Job: close the outer side of a robot's joint ring and carry one end of the wheel axle.

Datum: the ring's outer face, z outward on the axle.
- The ring is 43 mm in diameter with a 30 mm bore, and has four M2 threads on a 37.6 mm circle. An O-ring of 31 x 1 mm is to seal the joint.
- The 6 mm axle runs in a 686 bearing (6 x 13 x 5 mm). The wheel's hub begins at z 5.5 and may bear on the inner ring only.
- The wheel's rollers sweep a ring of round section, 6.25 mm in radius, centred at radius 23.75 and z 9.

Loads: up to 270 N across the axle, from wheel and gear together. In one joint 141 N also pushes the ring outward, and the bearing must hold it back against the wheel's hub.

Splashes and grit. 72 a year.

The rollers leave little room at the edge, while the bearing wants depth in the middle. The lid is therefore a 2 mm disc with a central boss. At its 43 mm rim it clears the rollers by 1.2 mm.

It is turned from aluminium 6061-T6, which holds a bearing seat to size better than plastic. The boss rises to z 5.4, level with the bearing's outer face and 0.1 mm short of the wheel's hub. Its wall is 1.7 mm at the very top, beside the bearing's lead-in, and 2.3 mm just below it.

The shoulder lies on the bearing's inner side, so the joint ring's outward push goes straight into the bearing: 141 N on 37.7 mm² is 3.7 MPa, without pulling on the screws.

A 0.8 mm pilot centres the lid in the 30 mm bore. The O-ring lies in a groove 1.5 mm wide and 0.8 mm deep. The M2 heads are countersunk: they stay clear of the rollers and, seated without play, share the 270 N at 68 N each.

The part in CadQuery (millimetres):

```python
"""Lid."""

import cadquery as cq

AXLE_FLOAT = 0.1
B686 = (6, 8.2, 13, 5)  # bore, inner ring, outside, width; ordered with rubber seals on both sides, 2RS
PRESS = 0.01  # of a bearing in a metal seat
LID_D = 43
LID_T = 2
LID_PILOT = 0.8
LID_SEAT = 0.4
LID_SCREW_R = 18.8
LID_RING = (31, 1)
LID_GROOVE = (1.5, 0.8)
HEX_Y = 28
RING_Y = 22.5
CHAMBER_D = 30
CLEAR = {2: 2.4, 2.5: 2.9, 3: 3.4}
SUNK_HEAD = {2: 4.5, 2.5: 5.6, 3: 6.7}


def bearing_seat(size, depth, press=PRESS):
    """Radius and depth of the lead-in, the seat and the shoulder for a bearing's outer ring."""
    r = (size[2] - press) / 2
    return [(r + 0.3, 0), (r, 0.3), (r, depth), (size[2] / 2 - 1, depth)]


LID_TOP = HEX_Y - RING_Y - AXLE_FLOAT
LID_OUTSIDE = [(CHAMBER_D / 2 - 0.35, -LID_PILOT), (CHAMBER_D / 2 - 0.05, 0.3 - LID_PILOT), (CHAMBER_D / 2 - 0.05, 0), (LID_D / 2, 0),
               (LID_D / 2, LID_T - 0.4), (LID_D / 2 - 0.4, LID_T), (12, LID_T), (8.5, LID_TOP)]
LID_INSIDE = [*[(r, LID_TOP - depth) for r, depth in bearing_seat(B686, LID_TOP - LID_SEAT)], (B686[2] / 2 - 1, -LID_PILOT)]


def make_lid():
    r, (width, depth) = sum(LID_RING) / 2, LID_GROOVE
    groove = cq.Workplane("XY").circle(r + width / 2).circle(r - width / 2).extrude(depth)
    return (
        cq.Workplane("XZ")
        .polyline([*LID_OUTSIDE, *LID_INSIDE])
        .close()
        .revolve(360, (0, 0), (0, 1))
        .cut(groove)
        .copyWorkplane(cq.Workplane("XY", origin=(0, 0, LID_T)))
        .polarArray(LID_SCREW_R, 0, 360, 4)
        .cskHole(CLEAR[2], SUNK_HEAD[2], 90)
    )


result = make_lid()
```
